Takes the drive from a servo motor's pinion and passes it on, slower. Sizes in mm, heights from the servo's underside.
- Pin: fixed, 1.2 across; a fixed ring round it, 3.0 across with its top at z 17.75, carries the gear.
- Motor pinion: 8 teeth, module 0.3, 20 degrees, shift 0.5, tip 3.22, centres 7.2, z 17.65 to 18.85. Reduction 5.
- Driven wheel, on the same side: 33 teeth, module 0.35, shift 0.16, tip 12.36, centres 7.4, z 18.9 to 20.1. Reduction 4.125.
- The gear is dropped on from above, past a fixed wall 6.25 from the pin. The deck is at z 17.6.
- Another gear on the same pin has its underside at z 20.4 and rests on this one.
- 1,900 rpm free; 0.010 N m at stall.
- Greased, -10 to 50 °C; 200,000 a year.

This is the fastest plastic gear and the least loaded: 2.2 mN m at the pinion makes under 2 N at the wheel's teeth. A face of 0.8 is enough, which leaves height for the slower gears.

The ratios give 40 teeth on the wheel and 8 on the pinion above it. A tip circle of 12.3 leaves 0.1 to the fixed wall as the gear drops in. Both rows are moulded in one half of the tool with the bore's core pin, so they run true to each other.

Acetal turns on the greased steel pin without a bush. The bore is 1.23 and leaves 0.5 of wall under the small pinion's teeth.

The gear is 2.55 high. Its flat top ends at z 20.35 and is the thrust face for the gear above, with 0.05 of float.

The model, in CadQuery:

```python
"""First gear, on the pin's axis. Its underside is at z = 0 here, which is z 17.8 in the servo."""

import math
import cadquery as cq

deck_z = 17.6
lead_in = 0.3
pin_centres = 7.4
motor_centres = 7.2
stage_1 = (0.3, motor_centres, 0.025, (8, 0.5, 3.22), (40, -0.5, 12.3))
stage_2 = (0.35, pin_centres, 0.02, (8, 0.55, 3.78), (33, 0.16, 12.36))
pressure_deg = 20
first_face = 0.8
second_face = 1.2
thrust_gap = 0.05
wheel_gap = 0.3  # between wheels that overlap: more than their end float can close
first_z = deck_z + 0.2
second_z = first_z + first_face + wheel_gap
third_z = second_z + second_face + wheel_gap
first_high = third_z - thrust_gap - first_z
pin_d = 1.2
gear_play = 0.03


def gear_plan(stage, gear, mate, heading, z):
    """Involute teeth with fully rounded roots; one tooth points along heading."""
    (module, centres, thinning, *_), (teeth, shift, tip_d) = stage, gear
    pressure, pitch_r, step = math.radians(pressure_deg), module * teeth / 2, 360 / teeth
    base_r, tip_r, root_r = pitch_r * math.cos(pressure), tip_d / 2, centres - mate[2] / 2 - module / 4
    thick = module * (math.pi / 2 + 2 * shift * math.tan(pressure)) - thinning

    def half_angle(r):
        roll = math.acos(min(base_r / r, 1))
        return math.degrees(thick / 2 / pitch_r + math.tan(pressure) - pressure - math.tan(roll) + roll)

    def unrolled(r):
        return math.sqrt(max(r * r - base_r * base_r, 0))

    def point(r, angle):
        return r * math.cos(math.radians(angle)), r * math.sin(math.radians(angle))

    round_r = 0.4 * module
    for _ in range(12):  # the round that touches both flanks and the root circle
        round_r = base_r * math.radians(step / 2 - half_angle(root_r + round_r))
    start_r = math.hypot(base_r, max(unrolled(root_r + round_r) - round_r, 0))
    parts = 2 if teeth < 17 else 1  # arcs to a flank
    radii = [
        math.hypot(base_r, unrolled(start_r) + (unrolled(tip_r) - unrolled(start_r)) * (k / 2 / parts) ** 0.7)
        for k in range(2 * parts + 1)
    ]
    plan = cq.Workplane("XY", origin=(0, 0, z)).moveTo(*point(start_r, heading - half_angle(start_r)))
    for at in (heading + k * step for k in range(teeth)):
        rising = [point(r, at - half_angle(r)) for r in radii]
        falling = [point(r, at + half_angle(r)) for r in reversed(radii)]
        for k in range(parts):
            plan = plan.threePointArc(rising[2 * k + 1], rising[2 * k + 2])
        plan = plan.threePointArc(point(tip_r, at), falling[0])
        for k in range(parts):
            plan = plan.threePointArc(falling[2 * k + 1], falling[2 * k + 2])
        plan = plan.threePointArc(point(root_r, at + step / 2), point(start_r, at + step - half_angle(start_r)))
    return plan.close()


def pinion_plan(stage, toward, z=0.0):
    *_, pinion, wheel = stage
    return gear_plan(stage, pinion, wheel, toward, z)


def wheel_plan(stage, toward, z=0.0):
    """A gap faces the pinion."""
    *_, pinion, wheel = stage
    return gear_plan(stage, wheel, pinion, toward + 180 / wheel[0], z)


def gear_bore(z0, z1):
    r = (pin_d + gear_play) / 2
    outline = [(0, z0), (r + 0.1, z0), (r, z0 + lead_in), (r, z1), (0, z1)]
    return cq.Workplane("XZ").polyline(outline).close().revolve(360, (0, 0), (0, 1))


wheel = wheel_plan(stage_1, 0).extrude(first_face)
pinion = pinion_plan(stage_2, 0, first_face).extrude(first_high - first_face)
bore = gear_bore(0, first_high)

result = wheel.union(pinion).cut(bore)
```
